Design the left side of the frame of an air-driven hold-down clamp. It carries one end of a rocking cylinder behind the edge of a fixture plate. Take x rearward from the lever pivot, y up from the mounting face and z left from the mid-plane.

- Two M6 screws at x = 1 and 23, z = 22, through a 4 mm thick foot that rests on this part at y = 3. Their washers reach z = 30.5.
- A flush 4 mm rivet through the same foot at x = 12, z = 22.
- Two cross stays with 5.5 mm ends at (45, 27) and (57, 7).
- A 10 mm cylinder journal at (81, -27). The cylinder's flat is at z = 15.5.
- The plate is 20 mm thick and ends at x = 38.

The journal load is 204 N, within 17° of vertical. Stay inside z = 40. Expect spatter and coolant. 2,000 a year.

The load is small but the part has to be in three places: under the foot, outside the washers and close against the cylinder. One folded sheet does all three. I use 3 mm S355, laser cut to its developed outline and formed in one die, then zinc plated.

A half floor folds in under the foot. The wall stands at z = 31.5, clear of the washers. Behind the plate's edge the leg steps in to z = 15.75, which leaves 0.25 mm beside the cylinder's flat, so no long journal or collar is needed. The lower crease slants, to leave flat metal all round the journal.

A 2.5 mm radius notch ends the floor's bend where the wall carries on rearward. Above it 27 mm of wall remains. There the journal load bends the cheek with 204 x 45.5 = 9.3 N m, or 25 MPa in the plane of the wall. Bending at the step comes on top, and is to be tested.

CAD program (build123d, mm):

```python
"""Cheek left."""

import math
from build123d import *

PIVOT_F = (81, -27)  # cylinder on cheeks
STAYS = [(45, 27), (57, 7)]
PLATE_T = 3  # this part's sheet
TOGGLE_T = 4
SIDE_PLAY = 0.25
BEND_R = 3
RUN_ON = 12  # how far the form of a die runs on past its plate
LEAD_IN = 0.3
FLOOR_FRONT, FLOOR_REAR = -9, 33
CHEEK_IN = 31.5  # inner face beside the base
CHEEK_TOP, LEG_R = 33.5, 11
RELIEF_R = 2.5
SEAM = 0.4  # between the floor's halves
CREASE_Y = 2.5  # upper crease of the leg's offset
CREASE_LOW = [(FLOOR_REAR + RELIEF_R, -41), (86, -7)]  # its slanting lower crease
CHEEK_OUTLINE = [
    (FLOOR_FRONT, -1, 0), (FLOOR_REAR, -1, 0), ((FLOOR_REAR + RELIEF_R, 4), -RELIEF_R), (39, 3, 1.5), (43, 3, 4),
    (PIVOT_F, LEG_R), (78.5, 3, 40), (59.5, CHEEK_TOP, 8), (18.5, CHEEK_TOP, 8), (FLOOR_FRONT, 12.5, 6)]
FLANGE_TOP = PLATE_T + TOGGLE_T
MOUNT_XS, MOUNT_HOLE = (1, 23), 6.6  # two M6 screws, ISO 273 medium holes
MOUNT_Z = 22  # the heads pass the lever
FOOT_RIVET_X, FOOT_RIVET_D, FOOT_RIVET_HEAD_D = sum(MOUNT_XS) / 2, 4.2, 7  # a 4 mm rivet swells to fill its hole, and so locates each foot on its floor
STAY_TENON_D = 5.5
COVER_FLATS = 31
LEG_IN = COVER_FLATS / 2 + SIDE_PLAY  # the cheeks' legs are set in to the head's flats
TRUNNION_D = 10


def outline(corners):
    """A plate's outline, anticlockwise: (x, y, r) is a rounded corner and ((x, y), r) an eye, hollow if r < 0."""
    eyes = [(Vector(c[0]), c[1]) if len(c) == 2 else (Vector(c[:2]), 0) for c in corners]
    sides = []
    for (p, r), (q, s) in zip(eyes, eyes[1:] + eyes[:1]):
        way = math.atan2(q.Y - p.Y, q.X - p.X) + math.asin((r - s) / (q - p).length)
        out = Vector(math.sin(way), -math.cos(way))
        sides.append((p + out * r, q + out * s))
    with BuildSketch() as sketch:
        with BuildLine():
            for (start, end), (following, _) in zip(sides, sides[1:] + sides[:1]):
                Line(start, end)
                if (following - end).length > 1e-6:
                    TangentArc(end, following, tangent=end - start)
        make_face()
        for x, y, r in (c for c in corners if len(c) == 3 and c[2]):
            fillet(sketch.vertices().sort_by_distance((x, y, 0))[0], r)
    return sketch.sketch


def strip(points, thickness, radius):
    """The section of a bent sheet: points follow one face, and the metal lies to their left."""
    points = [Vector(p) for p in points]
    ways = [(q - p).normalized() for p, q in zip(points, points[1:])]
    face, back = [], []
    for p, before, after in zip(points, ways[:1] + ways, ways + ways[-1:]):
        turn = before.cross(after).Z
        q = p + Vector(0, 0, thickness).cross(before + after) / (1 + before.dot(after))
        radii = (0, 0) if abs(turn) < 1e-9 else (radius + thickness, radius)[::1 if turn > 0 else -1]
        face.append((p.X, p.Y, radii[0]))
        back.append((q.X, q.Y, radii[1]))
    return outline(face + back[::-1])


def half_section(points):
    """Half the section of a round piece, from (diameter, z) points; a third number bows the way there to that radius."""
    with BuildSketch(Plane.XZ) as sketch:
        with BuildLine():
            for p, q in zip(points, points[1:] + points[:1]):
                ends = (p[0] / 2, p[1]), (q[0] / 2, q[1])
                RadiusArc(*ends, q[2]) if len(q) == 3 else Line(*ends)
        make_face()
    return sketch.sketch


def eye(place, d, inner, outer):
    """A pivot hole between two faces of a plate, with a lead-in at each mouth."""
    mouth = d + 2 * LEAD_IN + 1
    return Pos(place) * turned([(0, outer + 0.5), (mouth, outer + 0.5), (d, outer - LEAD_IN), (d, inner + LEAD_IN), (mouth, inner - 0.5), (0, inner - 0.5)])


def foot_rivet_hole():
    """Through foot and floor, countersunk in both."""
    return Pos(FOOT_RIVET_X, FLANGE_TOP, MOUNT_Z) * Rot(-90, 0, 0) * make_foot_rivet()


def cheek_form():
    """Sheet with half the floor folded in at the front, and the leg set in toward the cylinder at the rear."""
    top, bottom = CHEEK_TOP + RUN_ON, PIVOT_F[1] - LEG_R - RUN_ON
    (front, _), (rear, _) = CREASE_LOW
    floor = strip([(PLATE_T, -RUN_ON), (PLATE_T, CHEEK_IN), (top, CHEEK_IN)], PLATE_T, BEND_R)
    offsets = [Plane.YZ.offset(x) * strip([(bottom, LEG_IN), (y, LEG_IN), (CREASE_Y, CHEEK_IN), (top, CHEEK_IN)], PLATE_T, BEND_R)
               for x, y in CREASE_LOW]
    with BuildPart() as form:
        extrude(Plane.YZ.offset(front) * floor, front - FLOOR_FRONT + RUN_ON, dir=(-1, 0, 0))
        loft(offsets, ruled=True)
        extrude(offsets[1], PIVOT_F[0] + LEG_R + RUN_ON - rear, dir=(1, 0, 0))
    return form.part


def turned(points):
    with BuildPart() as piece:
        revolve(half_section(points), Axis.Z)
    return piece.part


def make_foot_rivet():
    """Drawn as set, with its tail upset into the countersink under the floor."""
    sunk = (FOOT_RIVET_HEAD_D - FOOT_RIVET_D) / 2
    return turned([(0, 0), (FOOT_RIVET_HEAD_D, 0), (FOOT_RIVET_D, -sunk), (FOOT_RIVET_D, sunk - FLANGE_TOP), (FOOT_RIVET_HEAD_D, -FLANGE_TOP), (0, -FLANGE_TOP)])


with BuildPart() as cheek:
    add(cheek_form())
    extrude(Plane.XY.offset(SEAM / 2) * outline(CHEEK_OUTLINE), CHEEK_IN + RUN_ON, dir=(0, 0, 1), mode=Mode.INTERSECT)
    add([eye(place, STAY_TENON_D, CHEEK_IN, CHEEK_IN + PLATE_T) for place in STAYS], mode=Mode.SUBTRACT)
    add(eye(PIVOT_F, TRUNNION_D, LEG_IN, LEG_IN + PLATE_T), mode=Mode.SUBTRACT)
    with Locations(Plane.XZ), Locations(*[(x, MOUNT_Z) for x in MOUNT_XS]):
        Hole(MOUNT_HOLE / 2, PLATE_T + 1)
    add(foot_rivet_hole(), mode=Mode.SUBTRACT)

result = cheek.part
```
